A ball bearing, 28 mm outside and 8 mm wide with 0.3 mm chamfers, has to be held in the end of a conveyor roller's 40 mm steel tube by this part. Take the bearing's centre as datum, outward positive. The tube ends at 9 mm and has a 37.7 mm bore from -4.7 mm outward. After fitting, its last 8 mm is squeezed in to 36 mm outside and 33.4 mm inside at the mouth, and this must not pinch the bearing. The outer ring turns with the tube; the inner ring, 17.1 mm across, stands still, as does a 14 mm collar neck running outward from 5 to 10.5 mm. Loads are 500 N radially and 100 N pushing the bearing outward. Cardboard dust must be kept off the bearing. The part may weigh 40 g, and 100,000 are needed each year.

A solid turned plug would weigh about twice the 40 g allowed, and 100,000 a year pays for dies. So this is a cup drawn in 1 mm DC01 sheet, with its floor drawn back to form the bearing pocket.

The fold between pocket and skirt leaves about 3 mm of air, so squeezing the tube does not pinch the bearing. The skirt is 37.76 mm, a 0.06 mm press fit. From 1 mm outward it necks in to match the squeezed tube, and the squeezed end then lies behind a 36 mm flange, which stops the housing going in.

The pocket is bored to 27.975 mm, because a turning outer ring needs interference. Boring removes 0.15 mm from wall and ledge. The ledge takes the 100 N on the outer ring only. Further in, the floor rises 1.5 mm clear of the inner ring as a dust shield. Its 15 mm hole runs 0.5 mm clear of the collar. Zinc plating protects the sheet, except in the bored pocket.

CAD program (CadQuery, mm):

```python
"""Housing. Cup whose floor is drawn back into a bearing pocket and dust shield; the fold keeps the tube's grip off the bearing.

The skirt is first drawn straight; neck and flange are rolled into it before it is fitted."""

import math

import cadquery as cq

TUBE_D = 40
SWAGE_D = 36
SWAGE_L = 8
SEAT_D = 37.7  # bored for the housing; it cleans up the tube's widest bore of 37.5
BEARING_D = 28
BEARING_W = 8
BEARING_DEPTH = 9  # of its middle under the tube's end
ROOT_R = 0.2  # in the pocket's corner, clear of the bearing's chamfer
NECK_D = 14
SHEET = 1
FLANGE_R = 0.5
HOUSING_FIT = 0.06  # interference in the tube, as plated
BEARING_FIT = 0.025  # the middle of 28 P7, for a turning outer ring in a thin wall
POCKET_STOCK = 0.15  # bored out of the pocket's wall and ledge
LEDGE_D = 24  # the ledge bears on the outer ring only
LEDGE_R = 0.6
SHIELD_D = 19
SHIELD_RISE = 1.5  # clear of the inner ring
SHIELD_R = 2
SHIELD_GAP = 0.5  # round the collar's neck
SWAGE_DROP = (TUBE_D - SWAGE_D) / 2
SWAGE_R = (SWAGE_L**2 + SWAGE_DROP**2) / (2 * SWAGE_DROP)
HOUSING_D = SEAT_D + HOUSING_FIT
POCKET_D = BEARING_D - BEARING_FIT
SHIELD_HOLE = NECK_D + 2 * SHIELD_GAP
LEDGE_Z = BEARING_W / 2
SHIELD_Z = LEDGE_Z + SHIELD_RISE


def corner(r, z):
    """The corner of a half section that is nearest to (r, z)."""
    return cq.selectors.NearestToPointSelector((r, z, 0))


half = SHEET / 2
skirt, wall = HOUSING_D / 2 - half, POCKET_D / 2 - POCKET_STOCK + half
ledge, shield, flange = LEDGE_Z - POCKET_STOCK + half, SHIELD_Z + half, BEARING_DEPTH + half
fold_r = (skirt - wall) / 2
fold_x = (skirt + wall) / 2

# shift of the sheet's corners at both ends of the shield's slope
slope = math.atan2(shield - ledge, (LEDGE_D - SHIELD_D) / 2)
miter = half * math.tan(slope / 2)

# the neck's arc is centred on (hub, neck_z), the flange's bend on (bend_x, bend_z)
hub = TUBE_D / 2 - SWAGE_R
neck_z = BEARING_DEPTH - SWAGE_L
neck_r = skirt - hub
bend_z = BEARING_DEPTH - FLANGE_R
reach = neck_r + half + FLANGE_R
bend_x = hub + math.sqrt(reach**2 - (bend_z - neck_z) ** 2)


def neck_end(radius):
    """Where a neck arc of this radius runs into the flange's bend."""
    return hub + (bend_x - hub) * radius / reach, neck_z + (bend_z - neck_z) * radius / reach


outline = (
    cq.Workplane("XY")
    .moveTo(SHIELD_HOLE / 2, shield + half)
    .lineTo(SHIELD_D / 2 + miter, shield + half)
    .lineTo(LEDGE_D / 2 + miter, ledge + half)
    .lineTo(wall + half, ledge + half)
    .lineTo(wall + half, -LEDGE_Z)
    .threePointArc((fold_x, -LEDGE_Z - fold_r + half), (skirt - half, -LEDGE_Z))
    .lineTo(skirt - half, neck_z)
    .tangentArcPoint(neck_end(neck_r - half), relative=False)
    .tangentArcPoint((bend_x, flange + half), relative=False)
    .lineTo(SWAGE_D / 2, flange + half)
    .lineTo(SWAGE_D / 2, flange - half)
    .lineTo(bend_x, flange - half)
    .tangentArcPoint(neck_end(neck_r + half), relative=False)
    .tangentArcPoint((skirt + half, neck_z), relative=False)
    .lineTo(skirt + half, -LEDGE_Z)
    .threePointArc((fold_x, -LEDGE_Z - fold_r - half), (wall - half, -LEDGE_Z))
    .lineTo(wall - half, ledge - half)
    .lineTo(LEDGE_D / 2 - miter, ledge - half)
    .lineTo(SHIELD_D / 2 - miter, shield - half)
    .lineTo(SHIELD_HOLE / 2, shield - half)
    .close()
    .val()
)

section = (
    cq.Sketch()
    .face(outline)
    .vertices(corner(wall + half, ledge + half))
    .fillet(LEDGE_R + SHEET)
    .reset()
    .vertices(corner(LEDGE_D / 2 + miter, ledge + half))
    .fillet(SHIELD_R)
    .reset()
    .vertices(corner(LEDGE_D / 2 - miter, ledge - half))
    .fillet(SHIELD_R + SHEET)
    .reset()
    .vertices(corner(SHIELD_D / 2 + miter, shield + half))
    .fillet(SHIELD_R + SHEET)
    .reset()
    .vertices(corner(SHIELD_D / 2 - miter, shield - half))
    .fillet(SHIELD_R)
    .reset()
)

pocket = (
    cq.Workplane("XY", origin=(0, 0, LEDGE_Z))
    .circle(POCKET_D / 2)
    .extrude(-2 * BEARING_W)
    .faces(">Z")
    .edges()
    .fillet(ROOT_R)
)

housing = (
    cq.Workplane("XZ")
    .placeSketch(section)
    .revolve(360, (0, 0, 0), (0, 1, 0))
    .cut(pocket)
)

result = housing
```
